Two joints of a rover's arm, the shoulder and the elbow, turn on a pin like this, so two are needed a year. The pin passes through two cheeks, each 4 mm thick with a reamed 10 mm hole, whose inner faces stand 62.4 mm apart. Between them the moving link turns on two 10 mm bronze bushes, which lie 21 to 31 mm either side of the middle. The load across the pin reaches 2700 N when an actuator stalls. The link swings slowly through less than 100°, in dust, and students must be able to take the joint apart with a hexagon key without pinching the cheeks together.

A stalled actuator puts 1350 N on each end of the pin. The bush's middle is 7.2 mm from the cheek's, so the bending is 9.7 N m. At the threaded end, the weaker one, that is about 115 MPa, which stainless 304 bar takes without hardening.

The pin is turned in one piece with a 15 mm head, 3 mm thick. The other end is tapped M6, 12 mm deep, for a screw and washer, so a hexagon key frees the joint; if the pin turns with the screw, its head is held with pliers. The shank is 9.97 mm and slides into the 10 mm holes by hand.

It is 70.6 mm long under the head, 0.2 mm more than the cheeks measure over their outer faces. The washer lands on the pin and not on the cheek, so a tight screw cannot squeeze the joint.

The part in FreeCAD (millimetres):

```python
"""Arm pin. The underside of its head lies on z = 0, and the middle of the joint at z = 35.2."""

import FreeCAD as App
import Part
from FreeCAD import Vector

ARM_TUBE = (60, 25, 1.5)
PLATE = 4
PIN_D = 10
SIDE_PLAY = 0.2
CHEEK_Y = ARM_TUBE[0] / 2 + 1 + SIDE_PLAY


def turned(*profile):
    """A body of revolution about z from its outline of (radius, height)."""
    points = [Vector(x, 0, z) for x, z in profile]
    face = Part.Face(Part.makePolygon(points + points[:1]))
    return face.revolve(Vector(0, 0, 0), Vector(0, 0, 1), 360)


half = CHEEK_Y

r, length = PIN_D / 2 - 0.015, 2 * (half + PLATE) + 0.2

result = turned((0, -3), (7, -3), (7.5, -2.5), (7.5, 0), (r, 0), (r, length - 0.5), (r - 0.5, length), (3, length), (3, length - 12), (2.5, length - 12), (2.5, length - 16), (0, length - 17.5))
Part.show(result)
```
